Guard for a head lamp, two per vehicle, twenty a year. The lamp is a 6 W LED module that shines through a 40 x 70 mm window in a flat 5 mm wall; stones and branches must not reach its lens.

From the window's centre: the wall has 3.4 mm holes 42.5 mm above and below, reached only from inside. Screws through them stand 3.7 mm proud of the seal. That seal is 1 mm rubber, to be squeezed to 0.8 between wall and guard. The next fitting's centre is 71 mm to one side, so stay within 64 mm of width, and within 150 mm of height. People brush past it, and it gets hosed down.

Twenty a year do not pay for a mould, and a folded mesh would have no thickness for threads. So the grille is milled from 6061-T6 plate, 57 x 92 x 8 mm.

A 7 mm rim stands round a field that is sunk 5 mm, leaving 3 mm of metal between lamp and stones. The rim keeps the full 8 mm, so blind M3 threads fit in from behind, 6 mm deep, and no screw shows or leaks in front. They lie on the rim's middle line.

Forty slots of 4.2 x 6.6 mm, five by eight, stop anything larger than a pea. They open only about 35 per cent of the window, which is the price of the protection. Their 1.6 mm corners suit a small end mill. The outer front edge has a 1.5 mm chamfer, and tumbling takes off the burrs.

The part in build123d (millimetres):

```python
"""Lamp grille."""

from build123d import *

BEZEL_W = 57
BEZEL_H = 92
BEZEL_T = 8
BEZEL_RIM = 7
BEZEL_SCREWS = [(0, k * (BEZEL_H - BEZEL_RIM) / 2) for k in (1, -1)]
BEZEL_EDGE = 1.5
GRILLE_RECESS = 5
GRILLE_SLOT, GRILLE_PITCH, GRILLE_COUNT = (4.2, 6.6), (7.4, 9.3), (5, 8)
COARSE = {3: 0.5, 4: 0.7, 5: 0.8, 6: 1, 8: 1.25, 10: 1.5, 12: 1.75, 16: 2, 20: 2.5}
DOWN = (Align.CENTER, Align.CENTER, Align.MAX)


def level(z, facing=1):
    return Plane((0, 0, z), x_dir=(1, 0, 0), z_dir=(0, 0, facing))


def outline(points, on=Plane.XY):
    """A polygon; a corner's third number is its radius."""
    with BuildSketch() as sketch:
        Polygon(*[p[:2] for p in points], align=None)
        for x, y, radius in [p for p in points if len(p) > 2]:
            fillet(sketch.vertices().sort_by_distance((x, y, 0))[0], radius)
    return on * sketch.sketch


def oblong(width, height, radius, at=(0, 0), on=Plane.XY):
    return outline([(at[0] + a * width / 2, at[1] + b * height / 2, *[radius][:bool(radius)]) for a, b in ((-1, -1), (1, -1), (1, 1), (-1, 1))], on)


def cut(sketch, depth, on=Plane.XY):
    extrude(on * sketch, depth, dir=-on.z_dir, mode=Mode.SUBTRACT)


def holes(on, spots, diameter, depth):
    with Locations(*[on.location * Pos(*spot) for spot in spots]):
        Cylinder(diameter / 2, depth, align=DOWN, mode=Mode.SUBTRACT)


def tapped(on, spots, thread, depth):
    """Blind threads, drilled two pitches deeper."""
    holes(on, spots, thread, depth)
    holes(on, spots, round(thread - COARSE[thread] + 0.01, 1), depth + 2 * COARSE[thread])


def bezel(recess):
    with BuildPart() as frame:
        extrude(oblong(BEZEL_W, BEZEL_H, 8), BEZEL_T)
        chamfer(frame.edges().group_by(Axis.Z)[-1], BEZEL_EDGE)
        cut(oblong(BEZEL_W - 2 * BEZEL_RIM, BEZEL_H - 2 * BEZEL_RIM, 4), recess, level(BEZEL_T))
        tapped(level(0, -1), BEZEL_SCREWS, 3, 6)
    return frame.part


with BuildPart() as grille:
    add(bezel(GRILLE_RECESS))
    slot = extrude(oblong(*GRILLE_SLOT, 1.6), BEZEL_T, mode=Mode.PRIVATE)
    with GridLocations(*GRILLE_PITCH, *GRILLE_COUNT):
        add(slot, mode=Mode.SUBTRACT)

result = grille.part
```
